The left half of a robot finger's first bone stands on the knuckle fork and carries the middle joint, whose 3 mm pin loads this side with up to 320 N. From the knuckle axis on the centreline, the fork's top lies 20 mm up, with an upstand 13.5 mm to the left that ends at 26.5 up; fork holes face it for an M2 screw 4 mm behind and a dowel 8.5 mm behind, both 23.2 up, and for an M3 screw from below, 4 mm left and 1.3 behind. The joint pin is 40 mm up; the next bone there is 28 mm wide and, 2 degrees past straight, must be stopped by a face 9 mm above the pin; a link 4.6 mm thick pivots on a 2 mm pin 2.8 mm behind and 44.4 up. A drive rod crosses in front from the left, up to 33.4 mm high and within 3 mm of the axis plane; a right half closes the bone, with an M2 screw into this half 5.5 mm behind and 23.2 up, an M1.6 screw 8.7 behind and 31 up, and a 2 mm dowel 8.7 behind and 26.3 up; 20 a year.

The linkage has to go in before the bone is closed, so the bone is split on its centreline. This half is milled from 7075. Its foot fills the space between centreline and upstand, and is tapped M2 from the side and M3 from below.

The cheek starts 14.45 mm out, which leaves 0.45 mm beside the next bone for a collar's flange and play. It is 3.05 mm thick. A 4.2 mm hole takes the collar round the pin, so the bearing stress is 320 / (4.2 × 3.05) = 25 MPa.

Up to 34.5 mm the front is cut back to 2.4 mm ahead of the axis plane, for the rod. The back wall, 4.5 mm deep, makes up for this and ties the cheek to the other half. It ends 49 mm up, and its top is the stop for the next bone. A lug 3.3 mm thick, 2.5 mm from the centreline, holds the link's pin in a slot 5 mm wide between the halves. The back also has a window between 37 and 41 mm.

The model, in OpenSCAD:

```openscad
// First phalanx left.

$fn = 96;

FIRST_LEN = 40;
RELIEF = 0.2;
LEAD_IN = 0.3;
PITCH = [[1.6, 0.35], [2, 0.4], [2.5, 0.45], [3, 0.5], [4, 0.7], [6, 1]];
DOWEL_D = 2;
PIN_ROOM = 0.02;  // a pin is bonded into one of its holes with retaining compound, and slips into the others
DOWEL_ROOM = DOWEL_D + PIN_ROOM;
// a finger's dowels: the bonded length, and the room under each end
DOWEL_IN = 3.5;
DOWEL_SPARE = 0.6;
COLLAR_D = 4.2;
FIRST_D = 22;
BRIDGE_TOP = 20;
FIRST_W = 35;
UPSTAND_IN = 13.5;
SEAM = 26.5;
FIRST_SCREW_Y = 5.5;
FIRST_SCREW_Z = 23.2;
// left of this x, the front of yoke and phalanx is cut back for the drive rod
ROD_ROOM_X = 3.5;
ROD_ROOM_Y = -2.4;
ROD_ROOM_TOP = 34.5;
LEFT_SCREW_Y = 4;
LEFT_DOWEL_Y = 8.5;
BRIDGE_SCREW = [-4, 1.3];  // M3, up through the fork's top: the drive rod and its gear pry the fork's left arm outward with 2.8 N m at peak, 300 N on this screw
SEAM_DOWEL = [8.7, 26.3];  // between the two halves of the phalanx
FIRST_CHEEK_IN = 14.45;
FIRST_TOP = FIRST_LEN + 9;
FIRST_NOSE_R = 6;
FIRST_FLOOR = 28.6;
FOOT_FRONT = -7.8;
FIRST_BACK_IN = 6.5;
FIRST_WINDOW = [11, 37, 41];
FIRST_NOTCH = [5.5, 8];
WALL_SCREW = [8.7, 31];
LINK_SLOT = 5;
LINK_LUG_OUT = 5.8;
LINK_LUG_R = 2.6;
WALL_CHAMFER = 1.2;
LINK_FOOT = [2.8, 4.4];
LINK_PIVOT = [LINK_FOOT[0], FIRST_LEN + LINK_FOOT[1]];

half = FIRST_D / 2;
out = -FIRST_W / 2;
eps = 0.01;

// Turns that point the z axis out of a face.
LEFT = [0, -90, 0];
RIGHT = [0, 90, 0];
DOWN = [180, 0, 0];

function at_x(x, p) = [x, p[0], p[1]];

module block(xs, ys, zs)
    translate([xs[0], ys[0], zs[0]])
        cube([xs[1] - xs[0], ys[1] - ys[0], zs[1] - zs[0]]);

// Extrudes a side view (y, z) between two x.
module across(xs)
    translate([xs[0], 0, 0])
        rotate([90, 0, 90])
            linear_extrude(xs[1] - xs[0])
                children();

module rounded(xs, ys, r)
    offset(r) offset(delta = -r)
        translate([xs[0], ys[0]])
            square([xs[1] - xs[0], ys[1] - ys[0]]);

module drill(point, way, d, depth, lead_in = 0)
    translate(point)
        rotate(way)
            rotate_extrude()
                polygon([
                    [0, -depth],
                    [d / 2, -depth],
                    [d / 2, -lead_in],
                    [d / 2 + lead_in + eps, eps],
                    [0, eps]
                ]);

module dowel_hole(point, way, length)
    drill(point, way, DOWEL_ROOM, length + DOWEL_SPARE, LEAD_IN);

module tap(point, way, size, depth) {
    pitch = lookup(size, PITCH);
    drill(point, way, size - pitch, depth + 1.6 * pitch);
    drill(point, way, size, depth);
}

module foot() {
    across([-UPSTAND_IN, 0])
        polygon([
            [FOOT_FRONT, BRIDGE_TOP],
            [half, BRIDGE_TOP],
            [half, FIRST_FLOOR],
            [FOOT_FRONT + 2, FIRST_FLOOR],
            [FOOT_FRONT, FIRST_FLOOR - 2]
        ]);
    block([out, -UPSTAND_IN + eps], [-half, half], [SEAM + RELIEF, FIRST_FLOOR]);
}

module cheek()
    across([out, -FIRST_CHEEK_IN])
        hull() {
            polygon([
                [-half, FIRST_FLOOR - eps],
                [half, FIRST_FLOOR - eps],
                [half, FIRST_TOP]
            ]);
            translate([-half + FIRST_NOSE_R, FIRST_TOP - FIRST_NOSE_R])
                circle(FIRST_NOSE_R);
        }

module back_wall()
    across([-FIRST_CHEEK_IN - eps, 0])
        polygon([
            [FIRST_BACK_IN, FIRST_FLOOR - eps],
            [half, FIRST_FLOOR - eps],
            [half, FIRST_TOP],
            [FIRST_BACK_IN + WALL_CHAMFER, FIRST_TOP],
            [FIRST_BACK_IN, FIRST_TOP - WALL_CHAMFER]
        ]);

// Runs slightly into the link's slot, which trims it.
module link_lug()
    across([-LINK_LUG_OUT, -LINK_SLOT / 2 + eps])
        translate(LINK_PIVOT) {
            circle(LINK_LUG_R);
            translate([0, -LINK_LUG_R])
                square([half - LINK_FOOT[0], 2 * LINK_LUG_R]);
        }

difference() {
    union() {
        foot();
        cheek();
        back_wall();
        link_lug();
    }

    // drive rod
    across([-FIRST_W, ROD_ROOM_X])
        rounded([-FIRST_D, ROD_ROOM_Y], [0, ROD_ROOM_TOP], 1.6);

    // window, link slot and notch in the back wall
    block([-FIRST_WINDOW[0], FIRST_WINDOW[0]], [FIRST_BACK_IN - eps, half + eps], [FIRST_WINDOW[1], FIRST_WINDOW[2]]);
    block([-LINK_SLOT / 2, LINK_SLOT / 2], [0, half + eps], [FIRST_WINDOW[1], FIRST_TOP + eps]);
    block([-FIRST_NOTCH[0], FIRST_NOTCH[0]], [FIRST_NOTCH[1], half + eps], [FIRST_WINDOW[1], FIRST_TOP + eps]);

    // pivots
    drill([out, 0, FIRST_LEN], LEFT, COLLAR_D, FIRST_W / 2 - FIRST_CHEEK_IN + eps);
    drill(at_x(-LINK_SLOT / 2, LINK_PIVOT), RIGHT, DOWEL_ROOM, LINK_LUG_OUT - LINK_SLOT / 2 + eps, LEAD_IN);

    // yoke's side
    dowel_hole([-UPSTAND_IN, LEFT_DOWEL_Y, FIRST_SCREW_Z], LEFT, DOWEL_IN);
    tap([-UPSTAND_IN, LEFT_SCREW_Y, FIRST_SCREW_Z], LEFT, 2, 4.9);

    // seam between the halves
    dowel_hole(at_x(0, SEAM_DOWEL), RIGHT, DOWEL_IN);
    tap(at_x(0, WALL_SCREW), RIGHT, 1.6, 4);
    tap([0, FIRST_SCREW_Y, FIRST_SCREW_Z], RIGHT, 2, 5.4);

    // bridge
    tap([BRIDGE_SCREW[0], BRIDGE_SCREW[1], BRIDGE_TOP], DOWN, 3, 5.8);
}
```
